- The last joint of a posed figure's thumb, which closes lightly round a visitor's hand.
- Datum: its pivot, an M4 screw. v points up toward the thumb's root, u to the thumb's outer side; it curls toward -u.
- It sits in a fork with a 10.05 mm gap, whose cheeks have a 9 mm radius round the pivot.
- The fork's floor is flat, at v = 13, and spans u = ±9.
- Motion: curls at least 90 degrees. Bent back the other way, it must stop before 20.
- Load: 1 to 2 N at its end, held by the squeeze of the fork.
- Visitors touch it. Two a year.

A thumb that folds backward looks broken, so the piece carries its own stop. Round the pivot it has a 9 mm radius, which passes the fork's floor at 13 with 4 mm to spare. On the outer side a heel stands out to (9, 11), 14.2 mm from the pivot. Bent back about 15 degrees, this corner meets the floor; curling takes it away.

The body reaches 46 mm below the pivot and leans toward the curl, narrowing to a blunt end, so it lies round a hand and doesn't poke it.

It is routed from birch plywood and faced to 9.95 mm, which leaves 0.05 at each face for the screw to close. The fork then grips bare wood on both faces. The hole is 4.3 mm for the M4 screw. A 0.6 mm chamfer round both faces eases it into the fork and takes the sharp edge off for fingers.

CAD program (FreeCAD, mm):

```python
"""Thumb tip."""

import math

import FreeCAD as App
import Part
from FreeCAD import Vector

Z = Vector(0, 0, 1)
PLY = 10
PLAY = 0.05  # faced off the nominal thickness; the fork's cheeks are faced alike, which leaves this much at each face for the screw to close
LEAD_IN = 0.6
BORE = {4: 4.3, 5: 5.3, 6: 6.4, 8: 8.4, 10: 10.5}  # pivot holes by bolt size: ISO 273, fine
FINGER_HALF = 9
THUMB_TIP = [(0, 0, FINGER_HALF), (-8, -24), (-13, -42), (-7, -46), (8, -28), (FINGER_HALF, 11)]


def outline(corners):
    """The face of an outline, its corners given counterclockwise."""
    circles = [(Vector(u, v, 0), r[0] if r else 0) for u, v, *r in corners]
    runs = []
    for (a, ra), (b, rb) in zip(circles, circles[1:] + circles[:1]):
        along = b - a
        angle = math.atan2(along.y, along.x) - math.acos((ra - rb) / along.Length)
        outward = Vector(math.cos(angle), math.sin(angle), 0)
        runs.append((a + outward * ra, b + outward * rb))
    edges = []
    for (centre, r), (_, b), (c, d) in zip(circles, runs[-1:] + runs, runs):
        if r:
            middle = centre + ((b + c) * 0.5 - centre).normalize() * r
            edges.append(Part.Arc(b, middle, c).toShape())
        edges.append(Part.LineSegment(c, d).toShape())
    return Part.Face(Part.Wire(edges))


def faced(corners, thickness=PLY, play=PLAY):
    """A plate that is faced to size on both sides."""
    face = outline(corners).translated(Vector(0, 0, play / 2))
    return face.extrude(Z * (thickness - play))


def led_in_hole(plate, diameter):
    box = plate.BoundBox
    r = diameter / 2
    low = Vector(0, 0, PLAY / 2)
    high = Vector(0, 0, PLY - PLAY / 2)
    bore = Part.makeCylinder(r, box.ZLength + 2, Vector(0, 0, box.ZMin - 1))
    lower = Part.makeCone(r + LEAD_IN, r, LEAD_IN, low, Z)
    upper = Part.makeCone(r + LEAD_IN, r, LEAD_IN, high, Z * -1)
    return plate.cut(bore).cut(lower).cut(upper)


def pivot(plate, size):
    return led_in_hole(plate, BORE[size])


def ease_rim(plate):
    """The chamfer round both faces."""
    flats = [f for f in plate.Faces if f.BoundBox.ZLength < 0.001]
    return plate.makeChamfer(LEAD_IN, [e for f in flats for e in f.OuterWire.Edges])


part = faced(THUMB_TIP)
part = pivot(part, 4)
part = ease_rim(part)

result = part
Part.show(result)
```
